One arm at each side of a delivery robot carries a hub motor and presses its wheel on the floor; 4,000 are needed a year. Measured forward and up from the wheel's axle, it turns with a 12 mm pivot that is pressed into it, 0.04 mm oversize, at (146, -36.5), takes a spring's bobbin with a 6.2 mm bore, whose M6 screw threads into the arm, at (146, 105.5), and is joined to the other arm by a 20 mm tube at (78, -20.5); it lands on a 12 mm stop pin at (50, 23.5) after swinging 5.5 degrees up, and on a rubber buffer, whose top is 31.5 mm below the axle and 44 ahead, after 4 degrees down. The motor's fixed 16 mm shaft has a flat 6.5 mm below its axis and must drop out downward, its shoulder and the pivot bush's flange leave 12.5 mm for the arm, and the loads are 280 N up at the axle, 15 Nm of motor torque and up to 157 N of spring pull.

All the interfaces lie in one plane, so the arm is a flat bell crank, laser-cut from 12 mm mild steel. That leaves 0.5 mm of end play in the 12.5 mm gap. Being flat, the same part serves left and right.

The shaft sits in a notch that is open below. The sole ends 5.5 mm under the axis, so the flat stands 1 mm proud and a bar across it clamps the shaft. Two M5 threads, 32 mm apart, hold that bar.

The strap to the pivot is 20 mm deep. Taking the whole load at full lever, 280 N x 0.146 m + 15 Nm = 56 Nm on 800 mm³ gives 70 MPa. The upright crank is 16 mm wide: 157 N at 129 mm makes 40 MPa.

A rounded heel meets the buffer. Inside corners have 8 mm fillets. The pivot holes are reamed in line after the tube is welded in, since welding would pull them apart.

CAD program (CadQuery, mm):

```python
"""Swing arm."""

import math
import cadquery as cq

CLEARANCE = 25
PLATE_T = 6
PLATE_TOP = CLEARANCE + PLATE_T
WHEEL_D = 165
HUB_SHAFT_D = 16
HUB_FLAT = 6.5
AXLE = (0, WHEEL_D / 2)
PIVOT = (146, 46)
CRANK_PIN = (146, 188)
DROOP = 4
CROSS_TUBE = (78, 62)
CROSS_D = 20
HEEL_Y, HEEL_R, DROOP_BUFFER = 44, 10, (20, 20)  # the arm's heel lands on rubber
ARM_T = 12
ARM_W = 20
ARM_HEAD = 28
ARM_BOSS_R = 13
CRANK_R = 8
ARM_FILLET = 8
ARM_ROOT = (AXLE[0], AXLE[1] + 12)
ARM_SLOPE = math.degrees(math.atan2(PIVOT[1] - ARM_ROOT[1], PIVOT[0] - ARM_ROOT[0]))
CLAMP_L, CLAMP_PITCH, CLAMP_GAP, CLAMP_THREAD, SHAFT_PLAY = 48, 32, 1, 10, 0.4
PIVOT_D = 12
FAR = 400


def sin(degrees):
    return math.sin(math.radians(degrees))


def cos(degrees):
    return math.cos(math.radians(degrees))


def tan(degrees):
    return math.tan(math.radians(degrees))


def both(size, about=0):
    return about - size, about + size


def turned(places, degrees):
    return [(x * cos(degrees) - y * sin(degrees), x * sin(degrees) + y * cos(degrees)) for x, y in places]


def shifted(places, by):
    return [(x + by[0], y + by[1]) for x, y in places]


CORE = {3: 2.5, 4: 3.3, 5: 4.2, 6: 5, 10: 8.5}  # tap drills


def tapped(d, depth, drilled, at):
    """A blind tapped hole along +y with its drill's point."""
    r = CORE[d] / 2
    return (
        cq.Workplane("XY")
        .polyline([(0, 0), (d / 2, 0), (d / 2, depth), (r, depth), (r, drilled), (0, drilled + r * tan(31))])
        .close()
        .revolve(360, (0, 0), (0, 1))
        .translate(at)
    )


(HEEL,) = shifted(turned([(HEEL_Y - PIVOT[0], PLATE_TOP + DROOP_BUFFER[1] + HEEL_R - PIVOT[1])], -DROOP), PIVOT)
ARM_PIVOT, ARM_PIN, ARM_TUBE, ARM_HEEL = ((y - AXLE[0], z - AXLE[1]) for y, z in (PIVOT, CRANK_PIN, CROSS_TUBE, HEEL))
ARM_SOLE = CLAMP_GAP - HUB_FLAT
ARM_L = math.dist(PIVOT, ARM_ROOT)

head = (
    cq.Workplane("XY")
    .box(CLAMP_L, ARM_HEAD, ARM_T, centered=(True, False, False))
    .edges("|Z")
    .fillet(3)
    .translate((0, ARM_SOLE, 0))
)
beam = (
    cq.Workplane("XY", origin=(ARM_PIVOT[0], ARM_PIVOT[1], 0))
    .transformed(rotate=(0, 0, ARM_SLOPE))
    .center(-ARM_L / 2, 0)
    .rect(ARM_L, ARM_W)
    .extrude(ARM_T)
)
boss = cq.Workplane("XY").center(*ARM_PIVOT).circle(ARM_BOSS_R).extrude(ARM_T)
crank = (
    cq.Workplane("XY")
    .center((ARM_PIVOT[0] + ARM_PIN[0]) / 2, (ARM_PIVOT[1] + ARM_PIN[1]) / 2)
    .slot2D(ARM_PIN[1] - ARM_PIVOT[1] + 2 * CRANK_R, 2 * CRANK_R, 90)
    .extrude(ARM_T)
)
below_sole = (
    cq.Workplane("XY")
    .center(ARM_HEEL[0] - FAR / 2, ARM_SOLE - ARM_W / 2)
    .rect(FAR, ARM_W)
    .extrude(ARM_T)
)
heel = (
    cq.Workplane("XY")
    .center(ARM_HEEL[0], ARM_HEEL[1] + HEEL_R / 2)
    .slot2D(3 * HEEL_R, 2 * HEEL_R, 90)
    .extrude(ARM_T)
)
tube_boss = cq.Workplane("XY").center(*ARM_TUBE).circle(CROSS_D / 2 + 7).extrude(ARM_T)

outline = head.union(beam).union(boss).union(crank).cut(below_sole).union(heel).union(tube_boss)

# out and back in again rounds the inner corners
arm = (
    outline.faces("<Z")
    .wires()
    .toPending()
    .offset2D(ARM_FILLET)
    .offset2D(-ARM_FILLET)
    .extrude(ARM_T, combine=False)
)

openings = (
    cq.Workplane("XY")
    .pushPoints([(0, -(HUB_SHAFT_D + SHAFT_PLAY) / 2)])
    .slot2D(2 * HUB_SHAFT_D + SHAFT_PLAY, HUB_SHAFT_D + SHAFT_PLAY, 90)
    .extrude(ARM_T)
)
arm = arm.cut(openings)
for d, place in (
    (PIVOT_D, ARM_PIVOT),
    (CROSS_D + 0.4, ARM_TUBE),
    (6, ARM_PIN),  # M6 thread for the bobbin's screw
):
    arm = arm.cut(cq.Workplane("XY").center(*place).circle(d / 2).extrude(ARM_T))

for x in both(CLAMP_PITCH / 2):
    arm = arm.cut(tapped(5, CLAMP_THREAD, CLAMP_THREAD + 3, (x, ARM_SOLE, ARM_T / 2)))

result = arm
```
